In a robot vacuum, air leaves the dust bin downward, runs through a channel in the floor and rises into the fan. This piece roofs the channel and floors the fan. Origin at the robot's centre on the floor; y ahead, z up; mm.

- Channel: rim at z 21, wall 2 thick, outer corners (36, −45), (36, −64), (−12, −122), (−44, −122), (−44, −45).
- Bin's outlet: 60 × 8 at (0, −53). Its gasket, 4 wide, sits at z 23 and presses with 12 N.
- Impeller: 54 diameter, axis (−26, −104); its blades start at radius 12 and end downward at z 23.8.
- Fan scroll, standing on z 23: inner radius 37 at 0°, falling to 29 at 305°; wall 2, but only 0.4 to 1.9 along the outlet's −x side; outlet rearward to y −138.
- Screw bosses, tops z 21: (−60.5, −86), (18, −104), (35, −76).
- Suction 800 Pa. 100,000 a year.

The rim at z 21 and the gasket and scroll at z 23 leave a flat plate, 2 thick. One ABS moulding covers channel and scroll, so there is no joint between them to leak.

A lip, 1.2 wide and 1.5 deep, hangs just inside the channel's wall with 0.2 of clearance. It locates the plate and makes the leak path longer. The plate follows the scroll and passes its wall by 0.4, except at the outlet: the ends are flush there, and on the −x side the plate stops 0.2 to 0.3 inside the wall's outer face. It still reaches past the air space, by only 0.1 at the narrowest.

The fan's eye is 24 across, to match the start of the blades, and flares to 26.4 underneath so that air turns in smoothly. The blades run 0.8 above the plate. The outlet's opening is 60 × 8. Three 3 mm holes take the screws.

One weak spot: behind the outlet the plate spans 76 unsupported. Half the gasket's force, 6 N on a strip 30 wide, and the suction on that strip, 800 Pa × 76 × 30 = 1.8 N, would together sag it by about 1.0. The seal there must be tested.

The model, in FreeCAD:

```python
"""Fan base."""

import FreeCAD as App
import Part
from FreeCAD import Vector
from math import cos, radians, sin, tan

CLEAR = 3


def polar(r, angle, about=(0, 0)):
    return about[0] + r * cos(radians(angle)), about[1] + r * sin(radians(angle))


Z_PORT = 23
OUTLET_Y = -53
OUTLET = (60, 8)
FAN_AT = (-26, -104)
IMPELLER_D = 54
FAN_EYE = 24
FAN_SCREWS, FAN_BASE_SCREW, Z_CHANNEL = [(-60.5, -86), (18, -104)], (35, -76), 21
CHANNEL = [(36, -45, 4), (36, -64, 4), (-12, -122, 8), (-44, -122, 8), (-44, -45, 4)]
UP, DOWN = Vector(0, 0, 1), Vector(0, 0, -1)


def outline(points):
    """A closed polygon; a third number rounds that corner."""
    corners = []
    for i, point in enumerate(points):
        before, after = points[i - 1], points[(i + 1) % len(points)]
        p = Vector(point[0], point[1], Z_CHANNEL)
        if len(point) < 3:
            corners.append([p])
            continue
        r = point[2]
        a = (Vector(before[0], before[1], Z_CHANNEL) - p).normalize()
        b = (Vector(after[0], after[1], Z_CHANNEL) - p).normalize()
        half = a.getAngle(b) / 2
        middle = p + (a + b).normalize() * (r / sin(half) - r)
        corners.append([p + a * (r / tan(half)), middle, p + b * (r / tan(half))])
    edges = []
    for i, corner in enumerate(corners):
        if len(corner) == 3:
            edges.append(Part.Arc(*corner).toShape())
        edges.append(Part.LineSegment(corner[-1], corners[(i + 1) % len(corners)][0]).toShape())
    return Part.Face(Part.Wire(edges))


def rect(w, h, x=0, y=0, r=0):
    return outline([(x + i * w / 2, y + j * h / 2, r) for i, j in ((-1, -1), (1, -1), (1, 1), (-1, 1))])


def link(a, b, w):
    """A bar with round ends about a and b."""
    a, b = Vector(a[0], a[1], Z_CHANNEL), Vector(b[0], b[1], Z_CHANNEL)
    along = (b - a).normalize() * (w / 2)
    side = Vector(-along.y, along.x, 0)
    return Part.Face(Part.Wire([
        Part.Arc(b - side, b + along, b + side).toShape(),
        Part.LineSegment(b + side, a + side).toShape(),
        Part.Arc(a + side, a - along, a - side).toShape(),
        Part.LineSegment(a - side, b - side).toShape(),
    ]))


def volute(grow):
    """The fan's spiral room and its outlet toward the rear, about the impeller's axis."""
    def at(a):
        return Vector(*polar(IMPELLER_D / 2 + 2 + 8 * (305 - a) / 305 + grow, a, FAN_AT), Z_CHANNEL)

    end = -138
    last = 300
    edges = [Part.Arc(at(a), at(b), at(c)).toShape() for a, b, c in ((0, 50, 100), (100, 150, 200), (200, 250, last))]
    tail = [at(last), Vector(at(last).x - 3, end, Z_CHANNEL), Vector(at(0).x + 3, end, Z_CHANNEL), at(0)]
    edges += [Part.LineSegment(p, q).toShape() for p, q in zip(tail, tail[1:])]
    return Part.Face(Part.Wire(edges))


fan_ears = [link(at, ((at[0] * 5 + FAN_AT[0]) / 6, (at[1] * 5 + FAN_AT[1]) / 6), 7.4) for at in FAN_SCREWS]

thickness = Z_PORT - Z_CHANNEL
plate = outline([(39, -43, 4), (39, -80, 4), (15, -104), (-46, -104), (-46, -43, 4)]).extrude(UP * thickness)
plate = plate.multiFuse([f.extrude(UP * thickness) for f in [volute(2.4), *fan_ears]]).removeSplitter()

# lip that laps the channel's wall
channel = outline(CHANNEL)
lip = channel.makeOffset2D(-2.2).extrude(DOWN * 1.5).cut(channel.makeOffset2D(-3.4).extrude(DOWN * 1.5))
part = plate.fuse(lip).removeSplitter()

eye = Vector(*FAN_AT, Z_CHANNEL)
part = part.cut(Part.makeCylinder(FAN_EYE / 2, thickness, eye))
part = part.cut(Part.makeCone(FAN_EYE / 2 + 1.2, FAN_EYE / 2, 1.2, eye))
part = part.cut(rect(*OUTLET, 0, OUTLET_Y, 2).extrude(UP * thickness))
for x, y in [*FAN_SCREWS, FAN_BASE_SCREW]:
    part = part.cut(Part.makeCylinder(CLEAR / 2, thickness, Vector(x, y, Z_CHANNEL)))

result = part.removeSplitter()
Part.show(result)
```
